A small wheel is needed for the castor of a robotic lawn mower. Its axle is fixed, 6 mm thick, of stainless steel, and lies 32 mm above the lawn.

Measured from the wheel's middle plane, the fork's cheeks stand 18 mm to each side at the axle. Above the wheel, the fork comes as near as 41 mm to the axle's middle. Long wet clippings get into the fork, and the wheel has to keep turning among them.

The mower drives at 0.37 m/s and turns on the spot, which scrubs the wheel sideways over the grass. The load is about 15 N, or 60 N when the mower is set down on its tail. Nobody will oil it. Quantity: 50,000 a year.

Loads are low: the bore bears first in its narrow middle, and over 5 mm of length on a 6 mm axle, 60 N is 2 MPa and the 15 N of driving 0.5 MPa. Polypropylene can therefore run on the steel without a bearing or oil, and one moulding makes the whole wheel.

The tread is 64 mm across and 24 mm wide, and crowned: its edges are set back 1.6 mm from the middle, so that it slides sideways over the turf instead of cutting it. It leaves 9 mm under the fork.

The hub is longer than the tread is wide, 35.2 mm in all. It guides the wheel between the cheeks with 0.4 mm of play at each end, and so keeps 6 mm free beside the tread for clippings.

The mould parts in the middle plane. The bore is 6.2 mm there and widens slightly toward both ends, so each core pin pulls out. A 3 mm web joins hub and rim, with six ribs on each side against side loads.

The part in build123d (millimetres):

```python
"""Rear wheel. About Z, with its middle at the origin."""

from build123d import *

REAR_WHEEL_R = 32
CHEEK_X = 18
REAR_WHEEL_W = 24
AXLE_D = 6


def prism(sketch, z0, z1, draft=1.0):
    """The sketch at z0, narrowing by its draft toward z1."""
    solid = extrude(sketch, amount=abs(z1 - z0), dir=(0, 0, 1), taper=draft, mode=Mode.PRIVATE)
    return Pos(0, 0, z0) * (solid if z1 > z0 else solid.mirror(Plane.XY))


def oblong(w, h, r=0.0, at=(0, 0), turn=0.0):
    with BuildSketch() as shape:
        with Locations(at):
            RectangleRounded(w, h, r, rotation=turn) if r else Rectangle(w, h, rotation=turn)
    return shape.sketch


r, w, hub, bore = REAR_WHEEL_R, REAR_WHEEL_W / 2, CHEEK_X - 0.4, AXLE_D / 2 + 0.1
with BuildPart() as wheel:
    with BuildSketch(Plane.XZ):
        with BuildLine():
            Polyline((r - 1.6, w), (r - 3.5, w), (r - 3.8, 1.5), (6.3, 1.5), (6, hub), (bore + 0.6, hub), (bore + 0.17, hub - 0.5), (bore, 0), (r, 0))
            TangentArc((r, 0), (r - 1.6, w), tangent=(0, 1))
        make_face()
    revolve(axis=Axis.Z)
    with PolarLocations(r / 2 + 1, 6):
        add(prism(oblong(r - 8, 2), 1, w - 3))
    mirror(about=Plane.XY)

result = wheel.part
```
